The lift-off canopy of a spraying drone is held by two rocking latches. Each needs a bracket on the canopy that carries its pin and stops it at both ends of its 14° swing. That makes 1,000 brackets a year.

The datum is the axis of the pin, 3 mm across and level; "behind" is toward the canopy. The canopy's skin lies 3.8 mm behind the pin at its height and leans back 1.5°. It begins 2 mm above the pin. Two M3 screws with heads 1.65 mm high go through it, 9 mm to each side and 11 mm up.

When shut, the latch's inner face is upright, 3.5 mm ahead of the pin. When open, its top edge, 17 mm up, has swung to 2 mm behind the pin. Its cheeks stand 36.6 mm apart, outside the bracket. A 5 mm spring, 9 mm up, pushes it shut with 7 N and stands on the canopy's skin. Spray and sun.

Pin, stops and screws all fit on one plate with two lugs. The pin's hole runs across the lugs, so a mould would need a side core. For 1,000 small pieces I print it in nylon powder and ream the hole to 3.2 mm.

The bracket is 36 mm wide, 0.3 mm clear of each cheek, with lugs 2.5 mm thick. Each lug carries both stops. Its foot, from the pin down to 8 mm below, meets the shut latch 3.5 mm ahead of the pin. Its head, from 8 to 18 mm up, meets the open one 2 mm behind. The spring's 63 N mm press on the feet with only about 8 N.

The plate's back follows the canopy's lean. Its front lies 2.3 mm behind the pin, which makes it 1.6 to 2 mm thick and keeps the screw heads clear of the open latch. A 5.6 mm hole lets the spring through to the skin.

The model, in build123d:

```python
"""Latch bracket. A plate on the canopy with two lugs: their feet stop the latch when it is shut, and their heads when it is open."""

import math
from build123d import *

SIDES = (1, -1)
CLEAR_M3 = 3.4
BROW_Z = 489
CANOPY_LOW = [(368, (68, 179.4), (77, 178.4), (121.5, 165.8), (150.3, 118.2)),   # 1.5 degrees of draft on the forming tool
              (BROW_Z, (68, 176.2), (77, 175.2), (118, 163), (147, 116))]
PARTING = [(36, 377), (70, 385), (99, 411), (117, 442), (134, 457), (160, 470)]
LATCH_Y = 183
LATCH_Z = 375
LATCH_TAIL = 17
LATCH_BACK = -3.5
LATCH_LUG = (15.5, 18)
LATCH_REST = -8
LATCH_PAD = 2
LATCH_PIN = 3
BRACKET_FACE, BRACKET_SCREWS, LATCH_SPRING_Z, LATCH_SEAT = 2.3, [(s * 9, 11) for s in SIDES], 9, 4.05
LATCH_SPRING = dict(wire=0.6, outer=5, active_coils=5, free_length=10.2, fitted_length=LATCH_SEAT - LATCH_BACK)


def route(points, radii, closed=False):
    """Lines and arcs through points, each corner rounded to its radius."""
    points, corners = [Vector(p) for p in points], []
    for i, (p, r) in enumerate(zip(points, radii)):
        if not r or not closed and i in (0, len(points) - 1):
            corners.append((p,))
            continue
        a, b = (points[i - 1] - p).normalized(), (points[(i + 1) % len(points)] - p).normalized()
        half = math.radians(a.get_angle(b)) / 2
        corners.append((p + a * (r / math.tan(half)), p + (a + b).normalized() * (r / math.sin(half) - r), p + b * (r / math.tan(half))))
    edges = []
    for here, there in zip(corners, corners[1:] + corners[:1] * closed):
        if len(here) == 3:
            edges.append(Edge.make_three_point_arc(*here))
        if (there[0] - here[-1]).length > 1e-4:
            edges.append(Edge.make_line(here[-1], there[0]))
    return edges


def outline(corners):
    """A flat face from corners (x, y) or (x, y, radius)."""
    face = Face(Wire(route([c[:2] for c in corners], [c[2] if len(c) > 2 else 0 for c in corners], closed=True)))
    return face if face.normal_at().Z > 0 else -face


def rod(d, z0, z1, at=Location()):
    return at * Solid.make_cylinder(d / 2, abs(z1 - z0), Plane.XY.offset(min(z0, z1)))


def prism(corners, plane, d0, d1):
    return Solid.extrude(plane.offset(d0) * outline(corners), plane.z_dir * (d1 - d0))


ALONG_X = Rot(0, 90, 0)
ALONG_Y = Rot(-90, 0, 0)


def canopy_face(z):
    """How far behind a latch's pin the canopy's skin lies, so far above that pin."""
    (z0, (_, y0), *_), (z1, (_, y1), *_) = CANOPY_LOW
    return LATCH_Y - y0 + (y0 - y1) * (LATCH_Z + z - z0) / (z1 - z0)


foot, head, rest = PARTING[0][1] - LATCH_Z + 0.5, LATCH_TAIL + 1, LATCH_BACK + 0.04
lug = [(rest, LATCH_REST), (0, LATCH_REST), (3.2, -1.5, 3), (3.2, head), (LATCH_PAD + 0.04, head), (LATCH_PAD + 0.04, 8), (-1, 3.3, 2), (rest, 0, 2)]
with BuildPart() as part:
    with BuildSketch(Plane.YZ):
        add(outline([(BRACKET_FACE, foot), (canopy_face(foot), foot), (canopy_face(head), head), (BRACKET_FACE, head)]))
    extrude(amount=LATCH_LUG[1], both=True)
    add([prism(lug, Plane.YZ, s * LATCH_LUG[0], s * LATCH_LUG[1]) for s in SIDES])
    add([rod(LATCH_PIN + 0.2, -20, 20, ALONG_X), rod(LATCH_SPRING["outer"] + 0.6, 0, 8, Pos(0, 0, LATCH_SPRING_Z) * ALONG_Y),
         *[rod(CLEAR_M3, 0, 8, Pos(x, 0, z) * ALONG_Y) for x, z in BRACKET_SCREWS]], mode=Mode.SUBTRACT)

result = part.part
```
